Compressed air for a robot's gripper arrives at the wrist in two 6 mm hoses. There it passes through two bulkhead elbows to hoses that the user leads down to the gripper.

- Fixing face: upright, on the wrist housing, with two M6 threads 13 mm above and below the datum.
- Elbows: M12 × 1 stub, 14 mm long; nut 18 mm across flats and 6 mm thick. They stand upright above the screws, with their stubs pointing down, and each must be tightened with a spanner.
- The user's hoses need two tying places below, beside the screws, within 100 mm of the datum.
- Hose pull up to 50 N each; constant motion.
- 300 a year.

Upright elbows on an upright face need a shelf, so the bracket is laser cut from 4 mm S235 and bent once, by 90°. The inside radius is one thickness.

The shelf has two 12.5 mm holes, 28 mm apart. That leaves 7 mm between the corners of the two nuts. Their centres stand about 23 mm out from the fixing face, so the nuts also clear the bend. The 4 mm wall and 6 mm nut use 10 of the stub's 14 mm.

Beside the screws, a strip 20 mm wide runs down to 93 mm below the datum. Two pairs of notches, 5 × 5 mm, keep the cable ties from sliding. The strip's top edge stops 1.7 mm short of the bend, so only the shelf is folded and the strip stays flat.

Two 6.6 mm holes take the M6 screws, and the finish is black paint.

CAD program (build123d, mm):

```python
"""Air bracket. The origin is the datum on the fixing face; x points up and z out from that face."""

import math
from typing import NamedTuple
from build123d import *

def top(z, x=0, y=0, turn=0):
    return Plane((x, y, z), x_dir=(*polar(1, turn), 0), z_dir=(0, 0, 1))


def polar(r, angle):
    return r * math.cos(math.radians(angle)), r * math.sin(math.radians(angle))


def grid(x, y):
    return tuple(dict.fromkeys((i * x / 2, j * y / 2) for i, j in ((1, 1), (-1, 1), (-1, -1), (1, -1))))


CLEAR = {3: 3.4, 4: 4.5, 5: 5.5, 6: 6.6, 8: 9, 10: 11, 12: 13.5, 16: 17.5}


class Sheet(NamedTuple):
    """A sheet piece in the flat: corners (x, y, radius), holes (x, y, d), tapped holes, bends (x, angle), windows, engraved tick."""
    t: float
    corners: tuple
    holes: tuple = ()
    tapped: tuple = ()
    bends: tuple = ()
    windows: tuple = ()
    tick: tuple = ()


def box_corners(x0, x1, y0, y1, r):
    return (x0, y0, r), (x1, y0, r), (x1, y1, r), (x0, y1, r)


def holes_for(spots, d, x=0):
    return tuple((x + u, v, d) for u, v in spots)


BEND_K = 0.38
TICK = 0.3
TIE_NOTCH = ((-2.5, 0, 0.5), (-2.5, 5, 2), (2.5, 5, 2), (2.5, 0, 0.5))
AIR_NOTCHES = tuple((x + u, v, r) for x in (-76, -36) for u, v, r in TIE_NOTCH)
AIR_BRACKET = Sheet(4, ((-93, 24, 3), *((x, 24 + y, r) for x, y, r in AIR_NOTCHES), (-22, 24, 2), (-22, -8, 3), (20, -8, 2), (20, -38, 2), (67, -38, 4), (67, 18, 4), (28, 18, 1), (28, 44, 3),
                        *((x, 44 - y, r) for x, y, r in AIR_NOTCHES[::-1]), (-93, 44, 3)), holes_for(grid(26, 0), CLEAR[6]) + ((53, 4, 12.5), (53, -24, 12.5)), (), ((34, 90),))


def corner_arcs(corners):
    """For each corner (x, y, radius): where its rounding starts, its middle, and where it ends."""
    arcs = []
    for before, (x, y, *r), after in zip(corners[-1:] + corners[:-1], corners, corners[1:] + corners[:1]):
        here = Vector(x, y)
        back, on = (Vector(*before[:2]) - here).normalized(), (Vector(*after[:2]) - here).normalized()
        half, r = math.radians(back.get_angle(on)) / 2, r[0] if r else 0
        arcs.append((here + back * (r / math.tan(half)), here + (back + on).normalized() * (r / math.sin(half) - r), here + on * (r / math.tan(half))))
    return arcs


def arc_face(arcs):
    edges = []
    for (start, middle, end), following in zip(arcs, arcs[1:] + arcs[:1]):
        if (end - start).length > 1e-6:
            edges.append(Edge.make_three_point_arc(start, middle, end))
        if (following[0] - end).length > 1e-6:
            edges.append(Edge.make_line(end, following[0]))
    face = Face(Wire(edges))
    return face if face.normal_at().Z > 0 else -face


def outline(*corners):
    """A polygon whose corners (x, y, radius) are rounded."""
    return arc_face(corner_arcs(corners))


def belt(*circles, inset=0):
    """The outline that runs anticlockwise round circles (x, y, radius); a negative radius is a hollow."""
    circles = [(Vector(x, y), r - inset) for x, y, r in circles]
    normals = []
    for (a, ra), (b, rb) in zip(circles, circles[1:] + circles[:1]):
        normals.append(math.degrees(math.atan2((b - a).Y, (b - a).X) - math.acos((ra - rb) / (b - a).length)))
    arcs = []
    for (centre, r), start, end in zip(circles, normals[-1:] + normals[:-1], normals):
        sweep = (end - start) % 360 if r > 0 else -((start - end) % 360)
        arcs.append(tuple(centre + Vector(*polar(r, start + sweep * k)) for k in (0, 0.5, 1)))
    return arc_face(arcs)


def prism(face, plane, length, taper=0):
    """The sketch on that plane, extruded along its normal (against it if the length is negative)."""
    face = plane * face if length > 0 else -(plane * face)
    way = plane.z_dir * length
    return Solid.extrude_taper(face, way, taper) if taper else Solid.extrude(face, way)


def remove(*solids):
    add(list(solids), mode=Mode.SUBTRACT)


def bend_zone(sheet, x, angle):
    half = math.radians(abs(angle)) * sheet.t * (1 + BEND_K) / 2
    return x - half, x + half, Axis((x - half, 0, 2 * sheet.t if angle > 0 else -sheet.t), (0, -math.copysign(1, angle), 0))


def fold(sheet, x):
    """Where the flat at x comes to lie; the inner radius of all bends is one thickness."""
    place = Location()
    for at, angle in sheet.bends:
        start, end, axis = bend_zone(sheet, at, angle)
        if x > start + 1e-6:
            place = place * Pos(axis.position) * Rot(0, -angle, 0) * Pos(-axis.position) * Pos(start - end, 0, 0)
    return place


sheet = AIR_BRACKET

with BuildSketch() as flat:
    add(outline(*sheet.corners))
    for x, y, d in sheet.holes + sheet.tapped:
        with Locations((x, y)):
            Circle(d / 2, mode=Mode.SUBTRACT)
    for window in sheet.windows:
        add(outline(*window), mode=Mode.SUBTRACT)
between = lambda a, b: (flat.face() & outline(*box_corners(a, b, -500, 500, 0))).face()
with BuildPart() as piece:
    done = -500
    for at, angle in sheet.bends:
        start, end, axis = bend_zone(sheet, at, angle)
        add(fold(sheet, start) * prism(between(done, start), top(0), sheet.t))
        across = between(start, end).bounding_box()
        section = Plane.YZ.offset(start) * outline(*box_corners(across.min.Y, across.max.Y, 0, sheet.t, 0))
        add(fold(sheet, start) * Solid.revolve(section, abs(angle), axis))
        done = end
    add(fold(sheet, done) * prism(between(done, 500), top(0), sheet.t))
    if sheet.tick:
        (x0, y0), (x1, y1) = sheet.tick
        remove(fold(sheet, x0) * prism(belt((x0, y0, TICK / 2), (x1, y1, TICK / 2)), top(sheet.t), -TICK))

result = piece.part
```
